- Keeps two belt idlers apart on one upright spindle in a robot's wrist.
- Each idler runs on a 688 ball bearing (8 × 16 × 5 mm). The bearings' middle planes are 47.9 mm apart.
- It may touch only the inner rings, which are Ø10.5 mm outside.
- Spindle: Ø7.98 mm between the bearings. The spindle is pushed in last, through everything.
- A lock screw at the spindle's end clamps the whole stack with up to 2 kN.
- The part doesn't turn. Dry room, indoors.
- 2,000 a year.

Two bearing planes 47.9 mm apart, less one bearing width, leave a sleeve 42.9 mm long. That length puts each idler level with its belt, so both ends are faced square in one lathe job.

The outside is Ø10.4 mm, just under the inner ring's 10.5, so it can't rub on the ring that turns. The bore is Ø8.2 mm, 0.22 mm over the spindle, which then slides through blind.

The wall is 1.1 mm. With 0.3 mm chamfers inside and out, the end faces shrink to Ø8.8 to 9.8 mm, or 14.6 mm². At 2 kN that is 137 MPa, which steel carries and a plastic sleeve would not.

Free-cutting 11SMnPb30 turns quickly from bar. Tumbling and a film of oil finish it.

The model, in build123d:

```python
"""Idler spacer."""

import math
from collections import namedtuple
from build123d import *

Round = namedtuple("Round", "plane d depth above cored fit island ramp", defaults=(0, 0, False, 0, 0))  # ramp: length of a 30 degree lead-in
Flat = namedtuple("Flat", "plane size r depth above", defaults=(0,))
Hexagon = namedtuple("Hexagon", "plane across depth")
Notch = namedtuple("Notch", "plane length depth", defaults=(1.5,))  # a 90 degree V along the plane's x
Kerf = namedtuple("Kerf", "plane r")  # a saw cut on the plane, through the +y half of a hub
Slit = namedtuple("Slit", "plane length depth")  # a round-ended slot along the plane's x
Turned = namedtuple("Turned", "outer inner", defaults=((),))  # steps of (diameter, z where it ends)
PITCH = {3: 0.5, 4: 0.7, 5: 0.8, 6: 1.0, 8: 1.25, 10: 1.5, 12: 1.75, 16: 2.0}


def pz(z, way=1, x=0, y=0):
    return Plane((x, y, z), (1, 0, 0), (0, 0, way))


def polar(r, angle):
    return r * math.cos(math.radians(angle)), r * math.sin(math.radians(angle))


def ring(pcd, count, start=0):
    return [polar(pcd / 2, start + 360 * k / count) for k in range(count)]


EDGE = 0.3
KERF_W, SLIT_W = 1, 3  # in the pulleys' clamp hubs
BELT_PITCH = 5
BELT_T = 1
TEETH = 30  # every pulley alike, so that each strand lies in its idler's plane
TIP = round(TEETH * BELT_PITCH / math.pi - 0.84, 1)
IDLER_Z = (TIP + BELT_T) / 2
IDLER_SPACER = Turned([(10.4, 2 * IDLER_Z - 5)], [(8.2, 2 * IDLER_Z - 5)])


def outline(points, plane=Plane.XY):
    """A face through (u, v) or (u, v, corner radius)."""
    face = Face(Wire.make_polygon([p[:2] for p in points]))
    for u, v, r in (p for p in points if len(p) == 3):
        face = face.fillet_2d(r, [face.vertices().sort_by_distance((u, v, 0))[0]])
    return plane * (face if face.normal_at().Z > 0 else -face)


def oblong(w, h, r, plane=Plane.XY):
    return outline([(i * w / 2, j * h / 2, r) for i, j in ((-1, -1), (1, -1), (1, 1), (-1, 1))], plane)


def hexagon(across, plane=Plane.XY):
    return outline(ring(across / math.cos(math.pi / 6), 6, 30), plane)


def half(points):
    """The half section (r, z) of a round piece."""
    return outline(points, Plane.XZ)


def spun(points, plane):
    return plane * Solid.revolve(half(points), 360, Axis.Z)


def on(holes):
    """The place of each hole of a pattern."""
    return [holes.plane.location * Pos(*spot) for spot in holes.spots]


def drill_size(holes):
    return {"tap": round(holes.d - PITCH.get(holes.d, 0) + 0.01, 1), "ream": holes.d - 0.2}.get(holes.kind, holes.d)


def drill_depth(holes):
    """Blind holes are drilled deeper than they are tapped or reamed."""
    return holes.depth + (0 if holes.through else {"tap": 2 * PITCH.get(holes.d, 0), "ream": 1}.get(holes.kind, 0))


def removed(feature):
    """The solids that a machined feature takes away."""
    if isinstance(feature, Hexagon):
        return [Solid.extrude((hexagon(2 * feature.across, feature.plane) - hexagon(feature.across, feature.plane)).face(), feature.plane.z_dir * -feature.depth)]
    if isinstance(feature, Notch):
        vee = outline([(0, -feature.depth), (feature.depth + 1, 1), (-feature.depth - 1, 1)], Plane.YZ.offset(-feature.length / 2))
        return [feature.plane * Solid.extrude(vee, (feature.length, 0, 0))]
    if isinstance(feature, Kerf):
        return [Solid.extrude(outline([(-feature.r, 0), (feature.r, 0), (feature.r, feature.r), (-feature.r, feature.r)], pz(feature.plane.origin.Z)), feature.plane.z_dir * KERF_W)]
    if isinstance(feature, Slit):
        with BuildSketch(mode=Mode.PRIVATE) as slot:
            SlotCenterPoint((feature.length / 2, 0), (feature.length, 0), SLIT_W)
        return [feature.plane * Solid.extrude(slot.face(), (0, 0, -feature.depth))]
    if isinstance(feature, Flat):
        return [Solid.extrude(oblong(*feature.size, feature.r, feature.plane.offset(-feature.depth)), feature.plane.z_dir * (feature.depth + feature.above))]
    r, floor = feature.d / 2, -feature.depth
    if isinstance(feature, Round):
        lead_in = [(r, -feature.ramp), (r + feature.ramp * math.tan(math.pi / 6), 0)] if feature.ramp else [(r, -EDGE), (r + EDGE, 0)]
        mouth = lead_in if feature.fit else [(r, feature.above)]
        return [spun([(feature.island / 2, floor), (r, floor), *mouth, (feature.island / 2, feature.above)], feature.plane)]
    core, deep = drill_size(feature) / 2, -drill_depth(feature)
    cone = [(0, deep - core / math.tan(math.radians((118 if feature.kind == "jig" else 140) / 2)))]
    end = [*cone, (core, deep), (core, floor)] if deep < floor else cone if feature.kind in ("drill", "jig") and not feature.through else [(0, floor)]
    hole = spun([*end, (r, floor), (r, feature.above), (0, feature.above)], Plane.XY)
    return [place * hole for place in on(feature)]


def machine(features):
    """Cuts seats, pockets and holes into the part that is being built."""
    for feature in features:
        add(removed(feature), mode=Mode.SUBTRACT, clean=False)


def steps(sizes, way):
    """(r, z) along a stepped outside (way 1) or bore (way -1), each standing corner chamfered."""
    points, start = [], 0
    for k, (d, end) in enumerate(sizes):
        before, after = (way * (d - sizes[i][0]) > 4 * EDGE if 0 <= i < len(sizes) else True for i in (k - 1, k + 1))
        points += [(d / 2 - way * EDGE, start), (d / 2, start + EDGE)] if before else [(d / 2, start + (EDGE if abs(d - sizes[k - 1][0]) < EDGE else 0))]
        points += [(d / 2, end - EDGE), (d / 2 - way * EDGE, end)] if after else [(d / 2, end)]
        start = end
    return points


sizes = IDLER_SPACER
features = ()

bore = steps(sizes.inner, -1) if sizes.inner else [(0, 0), (0, sizes.outer[-1][1])]
with BuildPart() as part:
    revolve(half(steps(sizes.outer, 1) + bore[::-1]), Axis.Z)
    machine(features)

result = part.part
```
